An electrical backplate stands on the floor of a machine cabinet. Its feet are screwed down, but its upper part would rock when someone pulls a plug. Two of these pieces steady it, each from its own frame member above.

Datum: the frame member's underside and the backplate's rear face.

- Above: a horizontal steel member, 40 mm wide, running front to back, with a flat underside.
- In front: the backplate, upright. One M5 screw per piece, on the member's centre line, 212 mm below the underside. It passes a 9.5 mm hole in the backplate, under a 15 mm washer.
- The screw goes in from the front; nobody can hold a nut behind.
- The piece must touch the backplate's rear face.
- Load: 100 N forward or back at the screw.
- The backplate comes out for service, so the thread must survive repeated use.

Quantity: 240 a year.

The piece is a short cantilever, loaded by 100 N at 212 mm from its root. I use 40 x 40 x 2 mm square tube in S235, as wide as the member above, and weld it to that member's underside.

The root stress is 100·212/3450 = 6 MPa, and the screw point moves 100·212³/(3·210 000·69 000) = 0.02 mm, so the backplate feels solid.

A 2 mm wall is too thin for a lasting M5 thread, and there is no access behind it. The front wall therefore has one 7 mm hole for a blind rivet nut, which is set from the front and can be replaced. Its thin head must be less than 9.5 mm across: it stands a little proud of the wall, but inside the backplate's hole, so the two faces still touch.

The tube is sawn to 230 mm. That leaves 18 mm below the hole's centre, so the rivet nut grips a full wall and the backplate has a flat face to bear on around the screw.

The part in CadQuery (millimetres):

```python
"""Panel hanger. The origin is the middle of the tube, with z up: the frame member's underside is at z = 115, the backplate's rear face at y = -20."""

import cadquery as cq

SHEET = 1.52
PLATE_10 = 9.53
TUBE, TUBE_WALL, HEAVY_WALL, TUBE_R = 40, 2, 3, 4
RIVET_NUT = {5: (7, 5.5, 11.5), 6: (9, 7, 14.5)}  # hole, and the depths between which it has thread
SILL_Z = 82
FRAME_Z = 765
SILL_TOP = SILL_Z + TUBE
FLOOR_Z = SILL_TOP + SHEET
BEARER_H = 30
BEARER_Z = FRAME_Z - PLATE_10 - BEARER_H / 2
HANGER_L, HANGER_SCREW_Z = 230, 390
HANGER_Z = BEARER_Z - (BEARER_H + HANGER_L) / 2


def tube(length, h=TUBE, wall=TUBE_WALL):
    outer = cq.Workplane("XY").box(TUBE, h, length).edges("|Z").fillet(TUBE_R)
    bore = (
        cq.Workplane("XY")
        .box(TUBE - 2 * wall, h - 2 * wall, length)
        .edges("|Z")
        .fillet(TUBE_R - wall)
    )
    return outer.cut(bore)


def rivet_nut_hole(d, point):
    """The cutter for a rivet nut's hole into the front face."""
    return cq.Workplane("XZ", origin=point).circle(RIVET_NUT[d][0] / 2).extrude(-HEAVY_WALL)


hanger = tube(HANGER_L).cut(
    rivet_nut_hole(5, (0, -TUBE / 2, FLOOR_Z + HANGER_SCREW_Z - HANGER_Z))
)

result = hanger
```
